- Pulls a small solar plane round a stand, and turns for show on a desk model.
- Fits a drive peg: 3 mm across for 1.6 mm from its seat, then 2.85 mm, 5 mm long in all. A key on it is 1.1 mm wide and 1.6 mm high and reaches 2.3 mm from the axis.
- Children swap it by hand; it should come off at about 10 N.
- On the desk model, a deck passes 27.8 mm below the axis.
- Drive: 0.14 mN m; 3,800 rpm unloaded.
- Fingers will touch it while it turns.
- 200,000 a year.

With so little torque, thrust comes from moving much air slowly, so I use nearly all the room: two blades, 54.4 mm across, which leaves 0.6 mm over the deck. The blades are pitched 24 degrees at the root and 18 at the tip, since the tip moves faster. They are 1 mm thick with rounded edges and ends, for the sake of fingers.

The hub must grip a peg yet let go by hand. Its bore is 2.9 mm, slit across into two jaws that the peg's 3 mm root spreads. The slit is 1.3 mm wide and also takes the key. An 8.6 mm spinner round the jaws would hold them stiff, so a ring groove 2.8 mm deep frees them and leaves each 0.9 mm thick.

It is moulded in ABS, which bends before it breaks. The parting follows the twist of the blades, so the mould needs no slides.

The model, in CadQuery:

```python
"""Propeller."""

import cadquery as cq

LEAD_IN = 0.3
SEAT_L = 2.9
DRIVE_PEG_L = 5.0
KEY_W = 1.1
COLLET_BORE, COLLET_SLIT, DRIVE_TIP_D = 2.9, (KEY_W + 0.2, 3.4), 2.85
PROP_HUB, PROP_H, PROP_Z, PROP_T = 8.6, 6.6, 1.8, 1.0
PROP_GROOVE = (4.7, 6.7, 2.8)  # frees its collet from the spinner: two diameters and depth
PROP = [(3.6, -1.8, 1.8, -24), (7, -2.4, 2.4, -24), (12, -3.4, 3.4, -23), (17, -3.8, 3.8, -21), (22, -3.2, 3.2, -19), (25.5, -2, 2, -18), (27.2, -0.7, 0.7, -18)]


def collet(reach):
    """The bore for a drive peg, and the round-ended slit across the hub that frees its two jaws and takes the key."""
    bore = (
        cq.Workplane("XZ")
        .polyline([
            (0, 0),
            (COLLET_BORE / 2 + LEAD_IN * 0.6, 0),
            (COLLET_BORE / 2, LEAD_IN),
            (COLLET_BORE / 2, SEAT_L),
            ((COLLET_BORE + DRIVE_TIP_D) / 4 - 0.01, DRIVE_PEG_L + 0.2),
            (0, DRIVE_PEG_L + 0.2),
        ])
        .close()
        .revolve(360, (0, 0, 0), (0, 1, 0))
    )
    slit = cq.Workplane("XZ").slot2D(2 * COLLET_SLIT[1], COLLET_SLIT[0], 90).extrude(reach, both=True)
    return slit.union(bore)


def vane(outline, thickness, z):
    """A twisted blade along x, lofted through round-edged sections."""
    sections = [
        cq.Workplane("YZ", origin=(radius, 0, z))
        .transformed(rotate=(0, 0, pitch))
        .center((lead + trail) / 2, 0)
        .slot2D(trail - lead, thickness)
        .val()
        for radius, lead, trail, pitch in outline
    ]
    return cq.Workplane(obj=cq.Solid.makeLoft(sections))


r = PROP_HUB / 2
inner, outer, depth = PROP_GROOVE

hub = (
    cq.Workplane("XZ")
    .lineTo(r, 0)
    .lineTo(r, PROP_H - r)
    .tangentArcPoint((0, PROP_H), relative=False)
    .close()
    .revolve(360, (0, 0, 0), (0, 1, 0))
)
blade = vane(PROP, PROP_T, PROP_Z)
groove = cq.Workplane("XY").circle(outer / 2).circle(inner / 2).extrude(depth)
tip_hole = cq.Workplane("XY", origin=(0, 0, DRIVE_PEG_L)).circle(1).extrude(PROP_H - DRIVE_PEG_L)

result = (
    hub
    .union(blade)
    .union(blade.rotate((0, 0, 0), (0, 0, 1), 180))
    .cut(groove)
    .cut(collet(inner / 2 + 0.2))
    .cut(tip_hole)
)
```
